- Right half of a 1.5 kg combat robot's body; 1 a year. Hard knocks, dust. Flexible filament can't be printed.
- Datum, mm: x right from the joint with the left half, y rearward, z up from the floor.
- Base plate below z 8, top plate on z 36; 5 mm hexagon posts at (36.5, 95), (75.5, 95), (36.5, 132.5), (75.5, 135), (25, 100.5). One more at (0, 23), up to z 28, takes the screw that joins the left half.
- Lifter tube Ø10: y 2, z 19, to x 26.5. Its horn swings at x 27.5–43.5.
- Hammer pivot Ø6: y 67, z 49; arm inside x 19.8, M5 nut at x 28.5. The arm lands with 4.2 N m on pads 30 and 69.5 from the pivot.
- Servo 40 × 20 × 38: shaft y 42, z 18.5; tab holes 48 × 10.
- Drive gearmotor Ø24 × 46.5: from (118, 115, 52.6), 20° down inward, face after 40.
- Front axle Ø6: y 44, z 20.5; wheel outside x 90.
- Battery 58 × 24 × 26 at y 120. Its lid screws into an M3 insert at (25, 136.2).
- Power switch inside the side wall: M2 screws at y 70.5, z 25.5 and y 76, z 28.5.

So many seats at odd angles, wanted once, call for a filament print. PETG is the choice, as flexible filament is ruled out. It stands on its base, and the holes that must fit are drilled afterwards.

The hammer sets the strongest places. On the near pad it lands with 4.2 / 0.030 = 140 N, so that pad's seat rises from the trough floor and is one with the upright. The upright is 6.5 mm thick, and a boss outside it holds the pivot's nut.

The horn needs a gap between nose and side bay. A beam about 12 mm wide, front to back, and about 18 mm high runs under it and ties the two together. Beside the nose, the servo's tab leaves only 5 mm of that width, and over the last 5.5 mm before the side bay the beam is 6.7 mm wide.

The servo's tabs seat on two posts with brass inserts, and its screws go in from the open joint face. The front axle's nut drops into a slot that keeps it from turning, so no spanner is needed there. The drive motor lies in an open cradle at 20°, with a lip outside its mounting plate.

The part in CadQuery (millimetres):

```python
"""Right chassis."""

from math import acos, atan2, cos, degrees, hypot, radians, sin, tan
import cadquery as cq

SIDES = (-1, 1)


def polar(centre, length, angle):
    return centre[0] + length * cos(radians(angle)), centre[1] + length * sin(radians(angle))


M2_CLEAR = 2.4
PRINT_GAP = 0.3
STANDOFF_AF, INSERT_D, INSERT_L, NUT_AF, NUT_H = 5, 4, 5, 8, 6.2
FLOOR, DECK, PLATE_T = 8, 36, 1.5
TOP = DECK + PLATE_T
NOSE_X, UPRIGHT_X, NOSE_R = 26.5, 20, 11
TROUGH_Z = 32
RAMP_END = 19.5
BAY_X, WALL_X, AXLE_BOSS_X = 84, 86.5, 89
LEDGE_X, JOG_X, LEDGE_Y = 82.5, 49, 39.5  # inner faces of the walls that carry the nose to the front axles
FRONT_Y, TAB_X, TAB_Y = 25, 52.5, 36
BEAM_Y, SILL_Z = (19.5, 31.7), 26  # the beam from the nose to each side bay, under the horn
CROSS_Y, REAR_Y, BULKHEAD_Y, CRADLE_X = 89, 140, (103, 106), 32
ARCH_Y, ARCH_Z, DUCT_Z = (80.5, 90.5), 23, 25.5  # the wires' way from bay to bay, open to the base plate
NOTCH_X, NOTCH_Y = 7.5, -1.5
KEY = (0, 23)
KEY_R = 6.5
KEY_Z = 28
UPRIGHT_R = 10
NUT_BOSS_R = 9
NUT_BOSS_X = 34
BRACKET_POSTS = [(36.5, 95), (75.5, 95), (36.5, 132.5), (75.5, 135)]
POST_R = 4.5
LID_X = 29.5
LID_POST = (25, 100.5)
LID_INSERT = (25, 136.2)
BRACKET_Y = (96, 134)
PLATE_BACK, PLATE_CORNER = 101, 7  # each top plate runs on under its drive bracket, whose two front screws pass through it: so it ties the top of the fork mount back
LIFT = (2, 19)
TUBE_SEAT = 10.1
HORN_OUT = 43.5
SERVO, SERVO_SIZE, SERVO_NOSE = (42, 18.5), (38, 40, 20), 10  # standard servo, holes 48 x 10
SERVO_TAB_T = 2.5
SERVO_TAB_L = 54
SERVO_SEAT_X = NOSE_X + SERVO_TAB_T
SERVO_MID = SERVO[0] - SERVO_NOSE + SERVO_SIZE[1] / 2
SERVO_HOLES = [(SERVO_MID + a, SERVO[1] + b) for a in (-24, 24) for b in (-5, 5)]
PIVOT = (67, 49)
ARM_RANGE = 170  # from pad to pad; at the front one the tooth clears the floor by 6
ARM_IN = 14
ARM_BACK = 61.5
ARM_BELLY = 42
STOP_L, STOP_W, STOP_T, STOP_REACH, STOP_X = 14, 7, 3, 30, UPRIGHT_X - PRINT_GAP  # rubber pads that the right arm plate lands on
AXLE_D = 6
BUSH_FLANGE_D = 10
PIVOT_L = 55
PIVOT_END = PIVOT_L - NOSE_X
CAMBER = 20
REAR_R = 56
REAR = (118, 115, REAR_R * cos(radians(CAMBER)))
PULLEY_IN = -33.5
DRIVE_MOTOR = dict(d=24, gearbox=25, length=46.5, shaft_d=6, shaft_l=26)  # four M2 on an 18 circle; the shaft is cut down from 38
DRIVE_FACE, MOTOR_PLATE_T, MOTOR_PLATE_HALF, DRIVE_LIP = -40, 2, 16, PULLEY_IN - 1
FRONT_R = 20.5
FRONT = (44, FRONT_R)
FRONT_SEAT_X = AXLE_BOSS_X + 1
FRONT_HEAD_X = 110
FRONT_AXLE_L, AXLE_THREAD, AXLE_TIP_HOLE, AXLE_BOSS_R = 30, 9.5, 5.1, 7.5
FRONT_NUT_X = FRONT_HEAD_X - FRONT_AXLE_L
BLADE_D = 2.3
BATTERY = (58, 24, 26)
BATTERY_Y = 120
BATTERY_BACK = BATTERY_Y + BATTERY[1] / 2 + PRINT_GAP
SWITCH_SCREWS = [(70.5, 25.5), (76, 28.5)]
LOOP_X, LOOP_Y, GRIP, GRIP_ANGLE = ARM_IN - 1.5 * BLADE_D - PRINT_GAP, (79, 96), (25, 90.5), 150  # the hub motor's service loop, and the slit that grips it


def rounded(points):
    """A polygon; a point's third number is the radius of its corner."""
    corners = [p[:2] for p in points]
    sketch = cq.Sketch().polygon(corners + corners[:1])
    for u, v, r in (p for p in points if len(p) == 3):
        sketch = sketch.vertices(cq.selectors.NearestToPointSelector((u, v, 0))).fillet(r).reset()
    return sketch


def discs(centres, d):
    return cq.Sketch().push(centres).circle(d / 2)


def hexagons(centres, across_flats, turn=0):
    corners = [polar((0, 0), across_flats / 2 / cos(radians(30)), turn + 60 * i) for i in range(6)]
    return cq.Sketch().push(centres).polygon(corners + corners[:1])


def lever(a, ra, b, rb):
    """Two circles and the tangents between them."""
    way, spread = degrees(atan2(b[1] - a[1], b[0] - a[0])), degrees(acos((ra - rb) / hypot(b[0] - a[0], b[1] - a[1])))
    near = [polar(a, ra, way + turn) for turn in (spread, 180, -spread)]
    far = [polar(b, rb, way + turn) for turn in (-spread, 0, spread)]
    return cq.Sketch().arc(*near).segment(near[2], far[0]).arc(*far).segment(far[2], near[0]).assemble()


def prism(plane, sketch, a, b):
    return cq.Workplane(plane).workplane(offset=min(a, b)).placeSketch(sketch).extrude(abs(b - a))


def across(sketch, x0, x1):
    return prism("YZ", sketch, x0, x1)


def upward(sketch, z0, z1):
    return prism("XY", sketch, z0, z1)


def block(x0, x1, y0, y1, z0, z1):
    return cq.Workplane("XY", origin=(x0, y0, z0)).box(x1 - x0, y1 - y0, z1 - z0, centered=False)


def post_pockets(centres, top, turn=0):
    """The pockets that key hexagon standoffs, with a lead-in at the top."""
    lead_in = cq.Solid.makeCone(STANDOFF_AF / 2, STANDOFF_AF / 2 + 0.8, 0.8)
    lead_ins = cq.Workplane("XY", origin=(0, 0, top - 0.8)).pushPoints(centres).eachpoint(lambda loc: lead_in.moved(loc))
    return upward(hexagons(centres, STANDOFF_AF + PRINT_GAP, turn), FLOOR, top).union(lead_ins)


def swung(point, centre, angle):
    return polar(centre, hypot(point[0] - centre[0], point[1] - centre[1]), degrees(atan2(point[1] - centre[1], point[0] - centre[0])) + angle)


def rear_plane():
    """Z along the rear wheel's axis, outward; Y up the wheel."""
    return cq.Plane(origin=REAR, xDir=(0, 1, 0), normal=(cos(radians(CAMBER)), 0, sin(radians(CAMBER))))


def motor_plate_outline(gap=0):
    half, low, high = MOTOR_PLATE_HALF + gap, -12 - gap, 14 + gap
    return rounded([(-half, low), (half, low), (half, 1 + gap), (7 + gap, high), (-7 - gap, high), (-half, 1 + gap)])


def motor_seat():
    """The room of a drive gearmotor: gearbox seat, 2 mm round the bell, the plate's slot and the hub's recess."""
    plane, gearbox_end = rear_plane(), DRIVE_FACE - DRIVE_MOTOR["gearbox"]
    return (
        prism(plane, discs([(0, 0)], DRIVE_MOTOR["d"]), gearbox_end, DRIVE_FACE + 12)
        .union(prism(plane, discs([(0, 0)], DRIVE_MOTOR["d"] + 3), DRIVE_FACE - DRIVE_MOTOR["length"] - 2, gearbox_end))
        .union(prism(plane, motor_plate_outline(0.1), DRIVE_FACE - 0.1, DRIVE_FACE + MOTOR_PLATE_T + 0.1))
    )


def chassis_half():
    """What the two halves have in common."""
    (beam_front, beam_back), (corner, *plate_end) = BEAM_Y, plate_rear(PRINT_GAP)
    post_x, (front_post_y, rear_post_y) = BRACKET_POSTS[0][0] + POST_R + 0.5, (y for _, y in BRACKET_POSTS[::2])

    # nose, trough and upright
    half = (
        across(discs([LIFT], 2 * NOSE_R), 0, NOSE_X)
        .union(across(rounded([(LIFT[0], FLOOR), (CROSS_Y, FLOOR), (CROSS_Y, TROUGH_Z), (RAMP_END, TROUGH_Z), polar(LIFT, NOSE_R, 99)]), 0, NOSE_X))
        .cut(upward(rounded([(-NOTCH_X, -12), (NOTCH_X, -12), (NOTCH_X, NOTCH_Y, 4), (-NOTCH_X, NOTCH_Y, 4)]), FLOOR - 1, TROUGH_Z))
    )
    half = (
        half.edges()
        .filter(lambda e: e.geomType() != "LINE" and 0.1 < e.Center().x < NOTCH_X + 0.1 and e.Center().y < LIFT[0])
        .fillet(1.5)
    )
    half = (
        half.union(across(lever(LIFT, NOSE_R, PIVOT, UPRIGHT_R), UPRIGHT_X, NOSE_X))
        .union(across(rounded([(RAMP_END, FLOOR), (CROSS_Y, FLOOR), (CROSS_Y, DECK), (CROSS_Y - 4, DECK), polar(PIVOT, UPRIGHT_R, 38), (RAMP_END, TROUGH_Z)]), UPRIGHT_X, NOSE_X))
        .cut(across(discs([LIFT], TUBE_SEAT), 0, NOSE_X))
    )

    # side bay and rear section
    bay = [(NOSE_X, FRONT_Y), (TAB_X, FRONT_Y), (TAB_X, TAB_Y), (BAY_X, TAB_Y), (BAY_X, 31), (WALL_X, 31), (AXLE_BOSS_X, 35), (AXLE_BOSS_X, 54), (WALL_X, 58),
           (WALL_X, REAR_Y, 8), (0, REAR_Y), (0, CROSS_Y - 3), (NOSE_X, CROSS_Y - 3)]
    rim = [(WALL_X, TAB_Y), (corner[0], TAB_Y), corner, *plate_end, (LID_X + PRINT_GAP, REAR_Y), (WALL_X, REAR_Y, 8)]  # rim round the top plate
    room = [(NOSE_X, beam_back), (JOG_X, beam_back), (JOG_X, LEDGE_Y), (LEDGE_X, LEDGE_Y), (LEDGE_X, ARCH_Y[1]), (70.5, ARCH_Y[1], 3), (70.5, 100), (62, 100), (62, REAR_Y - 4.5),
            (post_x, REAR_Y - 4.5), (post_x, rear_post_y - 4.2), (CRADLE_X, rear_post_y - 4.2), (CRADLE_X, front_post_y + 6), (post_x, front_post_y + 6, 2),
            (post_x, ARCH_Y[1], 3), (NOSE_X, ARCH_Y[1])]
    half = (
        half.union(upward(rounded(bay), FLOOR, DECK))
        .union(upward(rounded(rim), DECK, TOP))
        .cut(prism("XZ", rounded([(WALL_X, DECK), (AXLE_BOSS_X + 1, DECK), (AXLE_BOSS_X + 1, DECK - 3.5)]), -60, -30))
        .cut(upward(rounded(room), FLOOR, TOP))
    )

    # beam under the horn, and the way in for the horn along its shaft
    half = (
        half.union(across(rounded([(FRONT_Y, FLOOR), (beam_front, FLOOR), (beam_front, 21), (24, SILL_Z), (FRONT_Y, SILL_Z)]), NOSE_X, HORN_OUT))
        .cut(block(NOSE_X, JOG_X, FRONT_Y, beam_back, SILL_Z, DECK))
        .cut(across(rounded([(FRONT_Y, SILL_Z + 2), (beam_back, DECK), (FRONT_Y, DECK)]), JOG_X, TAB_X))
    )

    # battery box, tied to the upright by a wall and to the base plate by a standoff; centre bay; arch
    half = (
        half.cut(block(0, BATTERY[0] / 2 + PRINT_GAP, BULKHEAD_Y[1], BATTERY_BACK, FLOOR, DECK))
        .cut(block(LID_X - 1, CRADLE_X, BULKHEAD_Y[0], BATTERY_BACK - 5, 32, TOP))
        .cut(block(0, UPRIGHT_X, CROSS_Y, BULKHEAD_Y[0], FLOOR, DECK))
        .cut(block(0, UPRIGHT_X, CROSS_Y - 3, CROSS_Y, FLOOR, DUCT_Z))
        .cut(across(rounded([(ARCH_Y[0], FLOOR), (ARCH_Y[1], FLOOR), (ARCH_Y[1], ARCH_Z, 3), (ARCH_Y[0], ARCH_Z, 3)]), 0, NOSE_X))
    )

    # drive gearmotor's cradle, with a lip outside its plate
    heel = rear_plane().toWorldCoords((0, -15, DRIVE_LIP))
    lip = [(BAY_X, heel.z - heel.x + BAY_X), (heel.x, heel.z), (heel.x - (TOP - heel.z) * tan(radians(CAMBER)), TOP), (BAY_X, TOP)]
    half = (
        half.union(prism("XZ", rounded(lip), -BRACKET_Y[1], -BRACKET_Y[0]))
        .cut(motor_seat())
        .cut(prism(rear_plane(), rounded([(-12, 0), (12, 0), (12, 20), (-12, 20)]), DRIVE_FACE - DRIVE_MOTOR["gearbox"], DRIVE_FACE))
    )

    # pockets from below, in the nose and under the cradle
    half = (
        half.cut(upward(rounded([(7, 11, 2), (23.5, 11, 2), (23.5, 22.5, 2), (7, 22.5, 2)]), FLOOR, 25))
        .cut(prism("XZ", rounded([(64.5, FLOOR), (83, FLOOR), (83, 22.5), (78.5, 22.5), (64.5, 17.5)]), -129, -102))
        .cut(post_pockets(BRACKET_POSTS[2:], TOP))
        .cut(post_pockets([*BRACKET_POSTS[:2], LID_POST], DECK))
        .cut(upward(discs([LID_INSERT], INSERT_D), DECK - INSERT_L - 1.5, DECK))
    )

    # front axle: the boss carries its shoulder and its tip, and the nut drops into a slot between them
    (y, z), nut_back, flat = FRONT, FRONT_NUT_X - NUT_H - PRINT_GAP, (NUT_AF + PRINT_GAP) / 2
    return (
        half.union(across(rounded([(TAB_Y, FLOOR), (y + AXLE_BOSS_R, FLOOR), (y + AXLE_BOSS_R, z + AXLE_BOSS_R, 4), (TAB_Y, z + AXLE_BOSS_R)]), FRONT_NUT_X - AXLE_THREAD, LEDGE_X))
        .union(across(discs([FRONT], BUSH_FLANGE_D), AXLE_BOSS_X, FRONT_SEAT_X))
        .cut(across(discs([FRONT], AXLE_TIP_HOLE), FRONT_NUT_X - AXLE_THREAD, FRONT_NUT_X))
        .cut(across(discs([FRONT], AXLE_D), FRONT_NUT_X, FRONT_SEAT_X))
        .cut(across(hexagons([FRONT], 2 * flat, 30), nut_back, FRONT_NUT_X))
        .cut(block(nut_back, FRONT_NUT_X, y - flat, y + flat, z, DECK))
    )


def plate_rear(gap=0):
    """The rear end of a top plate, from the outer edge to the inner; the cut corner clears the motor plate's slot."""
    outer, back = BAY_X - 0.5 + gap, PLATE_BACK + gap
    return [(outer, back - PLATE_CORNER), (outer - PLATE_CORNER, back), (LID_X + PRINT_GAP, back)]


servo_back, tab_front, tab_back = SERVO_MID + SERVO_SIZE[1] / 2 + PRINT_GAP, *(SERVO_MID + k * (SERVO_TAB_L / 2 + PRINT_GAP) for k in SIDES)
roof, post_end = SERVO[1] + SERVO_SIZE[2] / 2 + PRINT_GAP, SERVO_SEAT_X + INSERT_L + 1.5
half = (
    chassis_half()
    .union(across(discs([PIVOT], 2 * NUT_BOSS_R), NOSE_X, NUT_BOSS_X))
    .cut(across(discs([PIVOT], AXLE_D + 0.1), UPRIGHT_X, PIVOT_END))
    .cut(across(hexagons([PIVOT], NUT_AF + PRINT_GAP, 30), PIVOT_END, NUT_BOSS_X))
)

# seats of the hammer's two pads
near, far = (swung((PIVOT[0] + STOP_REACH + k * (STOP_L / 2 + 0.5), ARM_BACK + STOP_T), PIVOT, ARM_RANGE) for k in SIDES)
half = (
    half.union(across(rounded([near, far, (far[0] - 4, TROUGH_Z), (near[0] + 4, TROUGH_Z)]), STOP_X - STOP_W - PRINT_GAP, UPRIGHT_X))
    .union(block(STOP_X - STOP_L, STOP_X, REAR_Y - STOP_W, REAR_Y, DECK, ARM_BELLY - STOP_T))
)

# servo bay: its tabs seat on two posts, and are screwed from the joint face
half = (
    half.union(block(NOSE_X, post_end, servo_back, ARCH_Y[0] + 0.5, FLOOR, TROUGH_Z))
    .union(across(rounded([(FRONT_Y, SILL_Z), (BEAM_Y[1], SILL_Z), (BEAM_Y[1], 29), (27, 29)]), SERVO_SEAT_X, post_end))
    .cut(block(0, SERVO_SEAT_X, tab_front, tab_back, FLOOR, roof))
    .cut(block(0, UPRIGHT_X, tab_back, CROSS_Y - 3, FLOOR, roof))
    .cut(block(0, NOSE_X, tab_back, ARCH_Y[0] + 3, FLOOR, ARCH_Z))
    .cut(across(discs(SERVO_HOLES, INSERT_D), SERVO_SEAT_X, post_end))
)

# the hub motor's loop hangs through the trough, and a slit grips its end; the battery's leads pass the bulkhead
half = (
    half.cut(block(LOOP_X - 5, LOOP_X + 5, LOOP_Y[0] - 2, CROSS_Y, FLOOR, DECK))
    .cut(upward(lever(polar(GRIP, 9, GRIP_ANGLE), BLADE_D / 2, polar(GRIP, -9, GRIP_ANGLE), BLADE_D / 2), DECK - 3 * BLADE_D - 0.6, TOP + 4))
    .cut(block(3, 15, *BULKHEAD_Y, 29.5, DECK))
)

# keys to the left half
half = (
    half.union(upward(discs([KEY], 2 * POST_R), FLOOR, KEY_Z))
    .cut(upward(discs([KEY], 2 * (KEY_R + PRINT_GAP)), KEY_Z, TROUGH_Z + 1))
    .cut(upward(hexagons([KEY], STANDOFF_AF + PRINT_GAP), FLOOR, KEY_Z))
    .cut(across(discs(SERVO_HOLES[:2], 5.5), -POST_R, POST_R))  # for the servo screws' key
    .union(block(-4, 0, BATTERY_BACK + 2.2, REAR_Y - 2.2, FLOOR, DECK))
    .cut(across(discs(SWITCH_SCREWS, M2_CLEAR), LEDGE_X, WALL_X))
)

result = half
```
